Service cover on each side of a robot's turret, 400 a year.
- Datum, seen from the side: x from the turret's upright axis, z from the floor.
- It closes a hand window in a flat, vertical cast wall. On one side the window spans x = -114 to 76 and z = 512 to 598, with its upper right corner cut away. On the other it is smaller and lies within that area.
- Five M5 threads in each wall, at (-116, 501), (92, 501), (82, 568), (-62, 610) and (-128, 560).
- The wall ends at z = 483 below. On the right its edge slopes from x = 128 at the bottom to x = 97 at z = 610.
- It keeps fingers and splashes off the cables. It bears no load but an elbow or a boot.

Both walls have the same screw pattern in the same view, so one flat plate serves both sides: it has no front or back. I cut it by laser from 3 mm S235, thick enough to take a kick without denting into the cables.

The outline follows the five screws and the sloping edge of the wall, and not a rectangle, which would overhang at the upper right. Its bottom edge is at z = 490, 22 mm below the larger window and 7 above the wall's end. The corners are rounded, from R 8 at the lower right to R 45 at the upper left.

The holes are 5.5 mm, which takes up the spread of threads in a casting. It is tumbled and then powder-coated. There is no gasket, so it sheds splashes but doesn't seal.

The part in build123d (millimetres):

```python
"""Turret cover, drawn lying flat: X is the brief's x, Y is the brief's z, and the thickness runs along Z."""

import math
from typing import NamedTuple
from build123d import *

CLEARANCE = {3: 3.4, 4: 4.5, 5: 5.5, 6: 6.6, 8: 9, 10: 11, 12: 13.5, 16: 17.5}


def outline(points, at=Plane.XY):
    """A face through the corners (u, v), or (u, v, radius) where they are rounded."""
    points = [p for k, p in enumerate(points) if math.dist(p[:2], points[k - 1][:2]) > 1e-6]
    spots = [Vector(*p[:2]) for p in points]
    ends, edges = [], []
    for k, here in enumerate(spots):
        radius = points[k][2] if len(points[k]) > 2 else 0
        back, on = (spots[k - 1] - here).normalized(), (spots[(k + 1) % len(spots)] - here).normalized()
        half = math.radians(back.get_angle(on)) / 2
        reach = radius / math.tan(half)
        ends.append((here + back * reach, here + (back + on).normalized() * (radius / math.sin(half) - radius) if radius else None, here + on * reach))
    for k, (start, crown, end) in enumerate(ends):
        if crown is not None:
            edges.append(Edge.make_three_point_arc(start, crown, end))
        if (ends[(k + 1) % len(ends)][0] - end).length > 1e-6:
            edges.append(Edge.make_line(end, ends[(k + 1) % len(ends)][0]))
    return Face(Wire(edges)).transform_shape(at.reverse_transform)


COVER = [(-128, 490, 22), (104, 490, 8), (92, 575, 16), (-60, 622, 40), (-142, 612, 45)]
COVER_SCREWS = ((-116, 501), (92, 501), (82, 568), (-62, 610), (-128, 560))


class Blank(NamedTuple):
    """A flat piece: its outline (or its diameter), round holes (u, v, d) and windows."""

    thick: float
    rim: list
    holes: list
    windows: list = []


def sized(points, d):
    return [(u, v, d) for u, v in points]


TURRET_COVER = Blank(3, COVER, sized(COVER_SCREWS, CLEARANCE[5]))
blank = TURRET_COVER

with BuildPart() as piece:
    with BuildSketch():
        if isinstance(blank.rim, list):
            add(outline(blank.rim))
        else:
            Circle(blank.rim / 2)
        for u, v, d in blank.holes:
            with Locations((u, v)):
                Circle(d / 2, mode=Mode.SUBTRACT)
        for window in blank.windows:
            add(outline(window), mode=Mode.SUBTRACT)
    extrude(amount=blank.thick)

result = piece.part
```
